A drinks cart is pushed and lifted by a wooden grip between two arms. This is the right-hand arm as seen from the middle of the shelf, 3,000 a year.

Datum: the centre of a 12 mm through hole, at the shelf's upper face.
- The shelf is MDF, 18.6 mm thick, and bears about 10 MPa.
- An M5 screw with a 25 mm washer comes from below and reaches 9.9 mm above the face.
- The grip's axis is horizontal, 88 mm outboard and 63 mm up. Its end is a 14 mm tenon, 11.5 mm long, behind a 16 mm shoulder. The shoulder lies 5 mm inboard of the datum, towards the other arm.
- Load from the grip, held at its middle: 50 N, upwards or back over the shelf.
- The far arm is tied in by the grip, so this one can't turn about its screw.
- Visible, gold and ornamental; indoors.

Lifting gives 50 N × 88 mm = 4.4 Nm at the shelf, too much for a small foot on MDF. A spigot 18.4 mm long, tapering from 11.7 to 11.1 mm, therefore goes through the hole, bedded in slow epoxy, and spreads the moment at about 7 MPa. The epoxy fills the gap of 0.15 mm at the top to 0.45 mm at the bottom; dry, the spigot would rock and crush the board at its ends. It ends 0.2 mm short of the underside, so the washer pinches the board and then stops on metal.

Zinc die casting gives the S-shaped arm, its beads and scroll in one piece, then brass plating and lacquer. The arm lies in the parting plane, 6 mm thick and 7.5 to 11.5 mm wide, with shallow flutes on both faces.

The M5 thread is 12 mm deep, inside a neck of 9.6 mm. This is the weak section: about 55 MPa, which zinc bears easily. The spigot's bore is 7 mm, clear of the screw.

The cup is cored 12 mm deep. It tapers from 14.7 mm at its mouth to 14.3 mm, for draft and for adhesive round the tenon, and its rim stops the grip's shoulder.

CAD program (FreeCAD, mm):

```python
"""Right bracket. The origin is the datum at the shelf's upper face; x points outboard, y up and -z towards the other arm."""

import FreeCAD as App
import Part
from FreeCAD import Vector
from math import asin, atan2, cos, dist, pi, radians, sin, tan

BOARD = 18  # MDF, sold with a balancing foil on its underside
VENEER = 0.6  # dyed face veneer, pressed onto the blank before it is routed
PANEL = BOARD + VENEER
BRACKET_HOLE = 12
SPIGOT_PLAY = 0.3
SPIGOT_L = PANEL - 0.2  # a washer pinches the shelf by the rest, and then bears on the spigot
GRIP_OUT, GRIP_UP = 88, 63  # from the bracket's foot
ARM = [(-3, 18.5), (10, 16.5), (21, 21), (31, 32.5), (40.5, 47.5), (50.5, 60), (62, 67), (73, 68), (80, 67)]
ARM_WIDTHS, ARM_T = (10.5, 11.5, 11, 10, 10, 9, 8, 7.5), 6
FLUTE_DEPTH = 1
PEARLS_AT = (0.14, 0.18, 0.22, 0.26, 0.3, 0.34, 0.66, 0.7, 0.74, 0.78, 0.82)  # the arm's relief, at these parts of its length
RIBS_AT, KNOTS_AT = (0.46, 0.5, 0.54), ((0.4, 3.6), (0.59, -3.2))  # the knots lie so far off the middle
PEARL, RIB, KNOT, RIB_SLANT = (2.1, 3.2), (3.6, 1.5), (2.8, 3.7), 40  # ovals: radius, half height
SPIGOT_R, SPIGOT_BORE, SPIGOT_DRAFT, SPIGOT_ROOT = (BRACKET_HOLE - SPIGOT_PLAY) / 2, 7, 0.3, 0.3
SPIGOT = [(0, 0, 0), (0, SPIGOT_BORE / 2, 0), (-SPIGOT_L, SPIGOT_BORE / 2 + SPIGOT_DRAFT, 0), (-SPIGOT_L, SPIGOT_R - SPIGOT_DRAFT, 0),
          (-SPIGOT_ROOT, SPIGOT_R, -SPIGOT_ROOT)]  # a sleeve round the screw
BRACKET_FOOT = [*SPIGOT, (0, 8.5, 0), (1.2, 8.5, 0), (7, 4.8, -4), (15.5, 5.2, 5), (20.5, 0, 0)]
SCROLL_AT, SCROLL_R, SCROLL_W, SCROLL_T = (-3, 19.5), 7, 4.5, 8
SCROLL_FROM, SCROLL_TURN, SCROLL_WEB = 65, 225, 6.6
LEAF_AT, LEAF_TURN, LEAF = (81, 70.5), 25, (3.6, 8)
CUP_R, CUP_IN, CUP_OUT, CUP_DRAFT = 10, 5, 12, 0.2
CUP = [(-CUP_IN, 0, 0), (-CUP_IN, CUP_R - CUP_DRAFT, 0), (0, CUP_R, 0), (CUP_OUT - 7, CUP_R - CUP_DRAFT, 6.8), (CUP_OUT, 0, 0)]
GATE_OUT, GATE = CUP_R + 0.1, (1, 3, 1.8)  # land on the cup at which the gate is trimmed
CUP_BORE = 14.3
CUP_DEPTH = 12
CUP_FLOOR = CUP_DEPTH - CUP_IN
CUP_ROOM = [(-CUP_IN, 0, 0), (-CUP_IN, CUP_BORE / 2 + CUP_DRAFT, 0), (CUP_FLOOR - 1, CUP_BORE / 2, 1), (CUP_FLOOR, 0, 0)]
BRACKET_TAP = (5, 12, 4.2, 16)  # M5 in the foot

ORIGIN, X, Y, Z = Vector(0, 0, 0), Vector(1, 0, 0), Vector(0, 1, 0), Vector(0, 0, 1)


def tangents(arcs):
    """The straight runs (start, end) that link arcs (x, y, radius) like a belt; a positive radius turns left."""
    runs = []
    for (x0, y0, r0), (x1, y1, r1) in zip(arcs, arcs[1:]):
        heading = atan2(y1 - y0, x1 - x0) + asin(round((r0 - r1) / dist((x0, y0), (x1, y1)), 12))
        right = sin(heading), -cos(heading)
        runs.append(((x0 + right[0] * r0, y0 + right[1] * r0), (x1 + right[0] * r1, y1 + right[1] * r1)))
    return runs


def centres(rows):
    """The arcs of a turning's rows."""
    return [(r - curve, z, curve) for z, r, curve in rows]


def turning(rows):
    """A solid turned about z. The first row is a sharp corner."""
    arcs = centres(rows)
    runs = tangents(arcs + arcs[:1])
    edges = []
    last = None
    for (x, z, curve), (start, end) in zip(arcs, runs):
        start, end = Vector(start[0], 0, start[1]), Vector(end[0], 0, end[1])
        if curve:
            centre = Vector(x, 0, z)
            way = (last - centre) + (start - centre)
            way.normalize()
            edges.append(Part.Arc(last, centre + way * abs(curve), start).toShape())
        edges.append(Part.LineSegment(start, end).toShape())
        last = end
    return Part.Face(Part.Wire(edges)).revolve(ORIGIN, Z, 360)


def drilled(d, depth):
    """The room that a 118 degree drill leaves, from z = 0 upward."""
    return turning([(0, 0, 0), (0, d / 2, 0), (depth, d / 2, 0), (depth + d / 2 / tan(radians(59)), 0, 0)])


def tapped(d, thread, core, depth):
    """The room of a blind tapped hole, from z = 0 upward."""
    return drilled(core, depth).fuse(Part.makeCylinder(d / 2, thread)).removeSplitter()


def pearl(r, h):
    """An oval bead about z, of radius r and half height h."""
    side, top = Vector(r, 0, 0), Vector(0, 0, h)
    if h > r:
        half = Part.Ellipse(top, side, ORIGIN).toShape(0, pi)
    else:
        half = Part.Ellipse(side, top, ORIGIN).toShape(-pi / 2, pi / 2)
    axis = Part.LineSegment(Vector(0, 0, -h), top).toShape()
    return Part.Face(Part.Wire([half, axis])).revolve(ORIGIN, Z, 360)


def pad(r, t):
    """A cast disc, t thick, with draft both ways from z = 0."""
    return turning([(-t / 2, 0, 0), (-t / 2, r - t / 8, 0), (0, r, 0), (t / 2, r - t / 8, 0), (t / 2, 0, 0)])


def placed(part, *places):
    """The part at each of these placements."""
    parts = []
    for place in places:
        moved = part.copy()
        moved.Placement = place * part.Placement
        parts.append(moved)
    return parts


def arm_section(width):
    """Across the arm: two rolls, with a flute between them on both sides."""
    w, t = width / 2, ARM_T / 2
    edges = []
    for side in (1, -1):
        points = [(w, 0), (0.62 * w, side * t), (0, side * (t - FLUTE_DEPTH)), (-0.62 * w, side * t), (-w, 0)]
        curve = Part.BSplineCurve()
        curve.interpolate(
            Points=[Vector(x, y, 0) for x, y in points],
            InitialTangent=Vector(-0.06, side, 0),
            FinalTangent=Vector(-0.06, -side, 0),
        )
        edges.append(curve.toShape())
    return Part.Wire(edges)


def bracket_casting(left):
    """A bracket before its hole. The arm lies in the parting plane z = 0; the cup opens toward -z, on the left one toward +z."""
    curve = Part.BSplineCurve()
    curve.interpolate(Points=[Vector(x, y, 0) for x, y in ARM])
    spine = curve.toShape()

    def across(u):
        at = spine.getParameterByLength(u * spine.Length)
        way = spine.tangentAt(at)
        return App.Placement(spine.valueAt(at), App.Rotation(Z.cross(way), Z, way, "ZXY"))

    sections = []
    for k, w in enumerate(ARM_WIDTHS):
        sections += placed(arm_section(w), across(k / (len(ARM_WIDTHS) - 1)))
    arm = Part.makeLoft(sections, True, False, False, 8)
    part = arm.fuse(turning(BRACKET_FOOT).rotated(ORIGIN, X, -90))

    # the scroll over the foot, with its web and lip
    scroll = App.Placement(Vector(*SCROLL_AT, 0), App.Rotation(Z, SCROLL_FROM))
    oval = Part.Ellipse(
        Vector(SCROLL_R, 0, SCROLL_T / 2), Vector(SCROLL_R + SCROLL_W / 2, 0, 0), Vector(SCROLL_R, 0, 0)
    )
    roll = Part.Face(Part.Wire(oval.toShape())).revolve(ORIGIN, Z, SCROLL_TURN)
    lip = pearl(SCROLL_W / 2 + 0.3, SCROLL_T / 2 + 0.3).translated(Vector(SCROLL_R, 0, 0))
    part = part.fuse(placed(roll, scroll))
    part = part.fuse(placed(pad(SCROLL_R, SCROLL_WEB), scroll))
    part = part.fuse(placed(lip, scroll))

    # relief on both sides of the arm
    slant = App.Placement(ORIGIN, App.Rotation(Y, RIB_SLANT))
    pearls = placed(pearl(*PEARL), *[App.Placement(across(u).Base, App.Rotation()) for u in PEARLS_AT])
    ribs = placed(pearl(*RIB), *[across(u) * slant for u in RIBS_AT])
    knots = placed(
        pearl(*KNOT), *[App.Placement(across(u).multVec(Vector(side, 0, 0)), App.Rotation()) for u, side in KNOTS_AT]
    )
    part = part.fuse(pearls).fuse(ribs).fuse(knots)

    # the cup for the grip, with a leaf on it
    leaf = (
        pearl(*LEAF)
        .rotated(ORIGIN, Y, 90)
        .rotated(ORIGIN, Z, LEAF_TURN)
        .translated(Vector(*LEAF_AT, 0))
    )
    grip = App.Placement(Vector(GRIP_OUT, GRIP_UP, 0), App.Rotation(X, 180 * left))
    gate = Part.makeBox(*GATE, Vector(GATE_OUT - GATE[0], -GATE[1] / 2, -GATE[2] / 2))
    return (
        part.fuse(leaf)
        .fuse(placed(turning(CUP), grip))
        .cut(placed(turning(CUP_ROOM), grip))
        .fuse(placed(gate, grip))
    )


left = False

result = bracket_casting(left).cut(tapped(*BRACKET_TAP).rotated(ORIGIN, X, -90))
Part.show(result)
```
